Under the 1,100 °C chamber of a gold furnace, this piece keeps heat from a painted steel floor and bears about 100 N. It fills a drum of 182 mm bore from the floor (height 0) to the chamber's foot at 30 mm; the foot is 88 mm across, with a central stub 15 mm across reaching 8 mm down and a 6 mm probe rising into it. Measured from the axis, 3 mm heater rods pass at (49, ±10) mm in 8 mm sleeves that end at height 9.6, nuts 7.9 mm across with screw tips up to 2.7 mm high stand at (±55, ±55) and (0, 72), and on the way in the piece must pass a plate inside the drum whose nearest corners lie at y = 83.2. Yearly need: 3,000.

It must insulate and carry load at once. The load is light: 100 N over the chamber's foot, about 5,900 mm², is 0.017 MPa. Rigid ceramic fibre board takes that, and it mills easily under extraction.

- The disc is 181.4 mm across, 0.3 mm a side inside the drum, and 30 mm thick.
- A flat at y = 82.2 lets it drop past the plate with 1 mm to spare.
- The 16 mm centre hole locates the chamber's stub and passes the probe.
- The rod holes are 7 mm, opened to 10 mm for the lowest 10 mm, so each sleeve ends inside the board and no bare rod is near the steel floor.
- Five pockets, 10 mm across and 4 mm deep, clear the nuts and screw tips, so the board lies flat.
- All pockets open downwards and are cut with the board underside up.

CAD program (build123d, mm):

```python
"""Floor board."""

from build123d import *

FIT = 0.3
SPACERS = [(x, y) for x in (-55, 55) for y in (-55, 55)]
EARTH_AT, LEAD_HOLE = (0, 72), 10
DRUM_D = 184
DRUM_T = 1
FIBRE_D, BOARD_H, TIP_ROOM = DRUM_D - 2 * (DRUM_T + FIT), 30, 4  # floor board, and its pockets over the floor's nuts
FLOOR_NUTS = [*SPACERS, EARTH_AT]
WELL_D = 15
PILOT_HOLE = WELL_D + 1
LEADS = [(49, -10), (49, 10)]
SLEEVE_UP = 10
BOARD_HOLE = 7
LAYER_FLAT = 82.2
UP = (Align.CENTER, Align.CENTER, Align.MIN)

with BuildPart() as board:
    Cylinder(FIBRE_D / 2, BOARD_H, align=UP)
    split(bisect_by=Plane.XZ.offset(-LAYER_FLAT))
    Hole(PILOT_HOLE / 2)
    with Locations(*LEADS):
        Hole(BOARD_HOLE / 2)
        Hole(LEAD_HOLE / 2, SLEEVE_UP)
    with Locations(*FLOOR_NUTS):
        Hole(LEAD_HOLE / 2, TIP_ROOM)

result = board.part
```
